Our test vehicle's body holds a petrol engine in front and electronic instruments behind. We need the wall between them, one a year.

Datum: the body's middle, at the top of its two steel sills. The side skins' inner faces are 344 mm either side, and the roof's underside is 490.9 mm up; both are fitted after the wall. A steel rib frames the place: 25.4 mm square posts inside the skins, and a bow of the same tube under the roof. The wall goes against the rib's rear.

Gearbox, hoses and cables pass under the instruments through a tunnel, 240 mm wide and 57.8 mm high inside, that starts at the wall's rear face. A 12 mm heat mat will be glued to the engine side. The wall carries no load, but must not drum or burn.

A flat sheet closes this opening; the rib already gives it a stiff border on three sides. It is 1.9 mm S235, laser-cut. Steel stands an engine fire far better than aluminium, and it can be welded straight to the steel posts and bow, which leaves no row of screw holes to seal.

The wall is 686 mm wide and stands 489.9 mm above the sills. That is 1 mm short of the skins and the roof, so they go on without touching its edge.

A notch 240 mm wide and 57.8 mm high in the lower edge matches the tunnel's inside, so nothing narrows the passage. Its upper corners have a 1.9 mm radius. The sheet has no other openings, so the heat mat can cover it in one piece and damp it.

The part in build123d (millimetres):

```python
"""Bulkhead. x runs across from the body's middle, y up, z rearward from the rib's rear; the top of the sills is at y = POST_Z = 867.16, not at 0."""

from collections import namedtuple
from build123d import *

T2 = 1.9
T5 = 4.76
Box_ = namedtuple("Box_", "w h wall r")
RAIL_BOX = Box_(50.8, 152.4, 5, 8)
RAIL_Z0 = 710
RAIL_Z1 = RAIL_Z0 + RAIL_BOX.h
ROOF_Z = 1360
BODY_Y = 344
POST_Z = RAIL_Z1 + T5
TUNNEL_Y = 120
TUNNEL_Z = 925
SEAM = 1


def outline(*corners):
    """A sketch through corners (x, y), or (x, y, radius) where they are rounded."""
    with BuildSketch() as sketch:
        Polygon(*[c[:2] for c in corners], align=None)
        for x, y, r in (c for c in corners if len(c) == 3):
            fillet(sketch.vertices().sort_by_distance((x, y))[0], r)
    return sketch.sketch


half = BODY_Y - SEAM
top = ROOF_Z - T2 - SEAM
thickness = T2

with BuildPart() as wall:
    with BuildSketch():
        add(outline((-half, POST_Z), (-TUNNEL_Y, POST_Z), (-TUNNEL_Y, TUNNEL_Z, T2), (TUNNEL_Y, TUNNEL_Z, T2), (TUNNEL_Y, POST_Z), (half, POST_Z), (half, top, 3), (-half, top, 3)))
    extrude(amount=thickness)

result = wall.part
```
